- Carries a valve block, a wire encoder and a cable chain's foot on top of a forklift handler's frame, a plate 20 mm thick.
- Datum: centre plane (x) and the frame's front face; depths are measured backward from it, in mm.
- Valve block: x -190 to -10, depth 15 to 85. M6 screws at x -180 and -20, depth 38, end 6 below its seat.
- Its hose fittings point down within x -170 to -30, depth 46 to 82.
- Encoder: M6 at x -305 and -205, depth 37.
- Chain foot: M5 at x 100, depth 25.
- Lift chains hang behind; stay within depth 100.
- Load: about 7 kg and the pull of the hoses.
- 30 a year.

All three units can be screwed down at one height, so one flat plate carries them. It is 450 mm long and 85 mm deep, ending level with the valve block's back and 15 mm short of the limit. It is welded along the frame's top edge and overhangs it by 65 mm. The M5 hole begins only 2.5 mm behind the frame, and a 4 mm fillet would run into its thread, so the weld under the overhang is left out from x 85 to 115.

The hoses leave downward. A 146 mm wide notch, open to the rear, clears their fittings by 3 mm. The valve block still rests on a strip in front and on a land at each side. Since the notch is open, hoses can be laid in from behind.

Seven kilograms ask little of the plate. I take 6 mm of S235 because the M6 screws then find one diameter of thread without nuts beneath. The plate is laser-cut, and its five holes are tapped.

The model, in OpenSCAD:

```openscad
// Valve shelf. The frame's front face is at y = 55, and y runs backward; the frame's top edge is z = 0.

$fn = 96;

FRAME_Y = 55;
SLIDER_Y = -65;
ENCODER_AT = [-255, 92];

CAMERA_CHAIN_R = 55;
CAMERA_CHAIN_X = 100;
CAMERA_CHAIN_Y = SLIDER_Y + CAMERA_CHAIN_R;
VALVE_X = -100;
VALVE_Y = 105;
VALVE_SCREWS = [[-80, -12], [80, -12]];

// A rounded rectangle between limits.
module rect(u0, u1, v0, v1, r) {
    translate([u0 + r, v0 + r])
        offset(r = r)
            square([u1 - u0 - 2 * r, v1 - v0 - 2 * r]);
}

module holes(d, places, centre = [0, 0]) {
    for (p = places)
        translate(centre + p)
            circle(d = d);
}

linear_extrude(height = 6)
    difference() {
        rect(ENCODER_AT[0] - 70, CAMERA_CHAIN_X + 25, FRAME_Y, 140, 5);
        holes(6, VALVE_SCREWS, [VALVE_X, VALVE_Y]);
        holes(6, [[-50, 0], [50, 0]], ENCODER_AT);
        holes(5, [[CAMERA_CHAIN_X, CAMERA_CHAIN_Y + 90]]);
        rect(VALVE_X - 73, VALVE_X + 73, VALVE_Y - 7, 150, 4);  // way of the valve block's hoses
    }
```
